In the weighing cell of a balance, two equal arms, one above the other and 34 mm apart, keep a load receiver upright. Design that arm. Measure y from the receiver's centre.

The receiver ends at y 5 and the fixed frame starts at y 51; both are 40 mm wide. At each end the arm hangs on two spring strips, 0.1 mm thick, at x ±15. They bend about y 6 and y 50, over a free length of 2 mm. Each strip has a screw eye 5 mm from its bending line, clamped by a 1 mm plate and an M3 x 5 screw. The screws must not stand out on the far side. A fixture holds the arm by two 2.5 mm pins at x ±15 while they are tightened. An off-centre load pushes or pulls the arm with up to 3 N. Part of its weight hangs on the receiver, so keep it light. 6,000 a year.

With only 3 N along it, this arm needs flatness and true hole positions more than strength. I cut it by laser from 4 mm 6061 plate, then drill and tap it in a jig and tumble it.

It runs from y 7 to y 49, which leaves the 2 mm that the strips need at each end. The M3 threads are at y 11 and y 45, and the pin holes midway, at y 28. The thickness follows from the screws: 5 mm less the clamp plate and strip leaves 3.9 mm, which stays inside 4 mm. A window of 22 x 30 mm between the screw rows takes the weight from about 18 g to 11 g and leaves 9 mm of metal along each side, in line with the strips.

The part in CadQuery (millimetres):

```python
"""Guide."""

import cadquery as cq

CELL_W = 40
GUIDE_T = 4
HINGE_Y = (6, 50)
HINGE_GAP = 2
FLEX_PITCH = 10
FLEX_X = 15
FIXTURE_D = 2.5  # pins of the assembly fixture hold receiver and guides in these holes while the flexures are tightened

MID_Y = sum(HINGE_Y) / 2

window = (
    cq.Workplane("XY", origin=(0, MID_Y, 0))
    .rect(22, 30)
    .extrude(GUIDE_T)
    .edges("|Z")
    .fillet(4)
)

guide = (
    cq.Workplane("XY", origin=(0, MID_Y, 0))
    .rect(CELL_W, HINGE_Y[1] - HINGE_Y[0] - HINGE_GAP)
    .extrude(GUIDE_T)
    .edges("|Z")
    .fillet(1)
    .cut(window)
)

# Plain holes and threads
flex_holes = (
    cq.Workplane("XY")
    .pushPoints([(x, y) for x in (-FLEX_X, FLEX_X)
                 for y in (HINGE_Y[0] + FLEX_PITCH / 2, HINGE_Y[1] - FLEX_PITCH / 2)])
    .circle(3 / 2)
    .extrude(GUIDE_T)
)
fixture_holes = (
    cq.Workplane("XY")
    .pushPoints([(-FLEX_X, MID_Y), (FLEX_X, MID_Y)])
    .circle(FIXTURE_D / 2)
    .extrude(GUIDE_T)
)

result = guide.cut(flex_holes).cut(fixture_holes)
```
